This panel closes the sloping rear hatch of a robot's hull and carries its controls. Measured up the slope from the corner at its foot, on the middle line, the hull's edges are 360 mm apart, the tail plate and the deck leave room from 1.4 to 179 mm, the hatch is 308 mm wide from 24 to 150 mm with a sponge gasket round it, and M5 standoffs sit at ±167 mm by 22 and 163 mm, and at ±67 by 163. It must take a 22 mm stop button with a 36 mm head, an isolator with a 42 mm body, a 56 mm square bezel and M4 screws 22 mm off its axes, three sockets with 16 mm threads, and an aerial with a 6.35 mm thread. Someone may strike the button with 250 N; mud and splash reach the panel, and we need ten a year.

All openings have to lie inside the gasket. I put the button, isolator and sockets in one row at 100 mm, so that the isolator's bezel, from 72 to 128 mm, stays within the hatch.

The stop button is at the far right, 110 mm off the middle. Its head has 19 mm free to the isolator. The three sockets follow at 50 mm spacing on the left, which leaves room to turn their plugs. The aerial stands above the row at 137 mm.

The sponge bears little of a 250 N blow, so the panel carries it to the standoffs. The button lies on the line between those at 167 by 22 and 67 by 163 mm, which are 173 mm apart, and this gives at most 10.8 N m. A strip 100 mm wide and 3 mm thick, less the button's 22 mm hole, then sees 92 MPa, so 3 mm mild steel stays flat on its gasket.

It is a plain laser-cut sheet, powder-coated. The isolator's four 5.4 mm holes take pressed-in M4 nuts, so its screws need no loose nuts behind the panel.

The model, in build123d:

```python
"""Switch panel."""

import math
from build123d import *

Y = Vector(0, 1, 0)
BOTH = (-1, 1)


def sin(a): return math.sin(math.radians(a))


def cos(a): return math.cos(math.radians(a))


def tan(a): return math.tan(math.radians(a))


CLEAR = {3: 3.4, 4: 4.5, 5: 5.5, 6: 6.6, 8: 8.5, 10: 10.5, 12: 12.5}  # clearance holes
CLINCH_HOLE = {3: 4.2, 4: 5.4, 5: 6.4}
HULL_HALF = 180
HULL_T = 3
DECK_Z = 358
DECK_T = 2
GASKET_T = 2
RIM_Z = DECK_Z - DECK_T - GASKET_T
TAIL_X, DECK_END, PANEL_SLOPE = 977, 840, 41
TAIL_Z = DECK_Z - (TAIL_X - DECK_END) * tan(PANEL_SLOPE)
EDGE_Y = 167  # rows of cover screws
PANEL_SCREWS = [(s * y, v) for y, v in ((EDGE_Y, 22), (EDGE_Y, 163), (67, 163)) for s in BOTH]
PANEL_ROW = 100
PANEL_PARTS = {"stop": (110, 22.3), "isolator": (45, 43), "charge": (-15, 16.2), "CAN": (-65, 16.2), "payload": (-115, 16.2)}  # y, hole
AERIAL_AT = (-15, 137)
SMA_HOLE = 6.5
ISOLATOR_SCREWS = [(-22, -22), (22, 22), (-22, 22), (22, -22)]
PANEL_FACE = Plane((TAIL_X, 0, TAIL_Z), Y, (sin(PANEL_SLOPE), 0, cos(PANEL_SLOPE)))


def point(plane, u, v, w=0): return plane.origin + plane.x_dir * u + plane.y_dir * v + plane.z_dir * w


def v_at(plane, z, w=0): return (z - point(plane, 0, 0, w).Z) / plane.y_dir.Z


def seats(plane, spots, w=0): return [plane.location * Pos(u, v, w) for u, v in spots]


def box_corners(u0, u1, v0, v1, r=0): return [(u0, v0, r), (u1, v0, r), (u1, v1, r), (u0, v1, r)]


def lifted(plane, corners, w=0): return [(*point(plane, c[0], c[1], w), *c[2:]) for c in corners]


def outline(corners, closed=True):
    """A wire through corners (x, y, z) or (x, y, z, radius)."""
    spots, turns = [Vector(*tuple(c)[:3]) for c in corners], []
    for k, (corner, p) in enumerate(zip(map(tuple, corners), spots)):
        if len(corner) > 3 and corner[3]:
            a, b = (spots[k - 1] - p).normalized(), (spots[(k + 1) % len(spots)] - p).normalized()
            half, r = a.get_angle(b) / 2, corner[3]
            turns.append([p + a * (r / tan(half)), p + (a + b).normalized() * (r / sin(half) - r), p + b * (r / tan(half))])
        else:
            turns.append([p])
    edges = []
    for turn, onward in zip(turns, turns[1:] + turns[:closed]):
        if len(turn) == 3:
            edges.append(Edge.make_three_point_arc(*turn))
        if (onward[0] - turn[-1]).length > 1e-6:
            edges.append(Edge.make_line(turn[-1], onward[0]))
    return Wire(edges)


def sketch(plane, corners, w=0):
    return Face(outline(lifted(plane, corners, w)))


def pad(plane, corners, w0, w1, mode=Mode.ADD):
    """Extrudes an outline on a plane from w0 to w1 along its normal."""
    extrude(sketch(plane, corners, w0), w1 - w0, dir=plane.z_dir, mode=mode)


def bosses(places, d, z0, z1, mode=Mode.ADD):
    add([Solid.make_cylinder(d / 2, z1 - z0, Plane(p * Pos(0, 0, z0))) for p in places], mode=mode)


def holes(places, d, depth):
    bosses(places, d, -depth, 0, Mode.SUBTRACT)


PANEL_V = v_at(PANEL_FACE, RIM_Z, -HULL_T)

with BuildPart() as part:
    pad(Plane.XY, box_corners(-HULL_HALF, HULL_HALF, 1.5, PANEL_V, 2), -HULL_T, 0)
    holes(seats(Plane.XY, PANEL_SCREWS), CLEAR[5], HULL_T)
    for y, d in PANEL_PARTS.values():  # the stop button's is the 22 mm hole of IEC 60947-5-1
        holes([Pos(y, PANEL_ROW)], d, HULL_T)
    holes([Pos(PANEL_PARTS["isolator"][0] + u, PANEL_ROW + v) for u, v in ISOLATOR_SCREWS], CLINCH_HOLE[4], HULL_T)
    holes([Pos(AERIAL_AT)], SMA_HOLE, HULL_T)

result = part.part
```
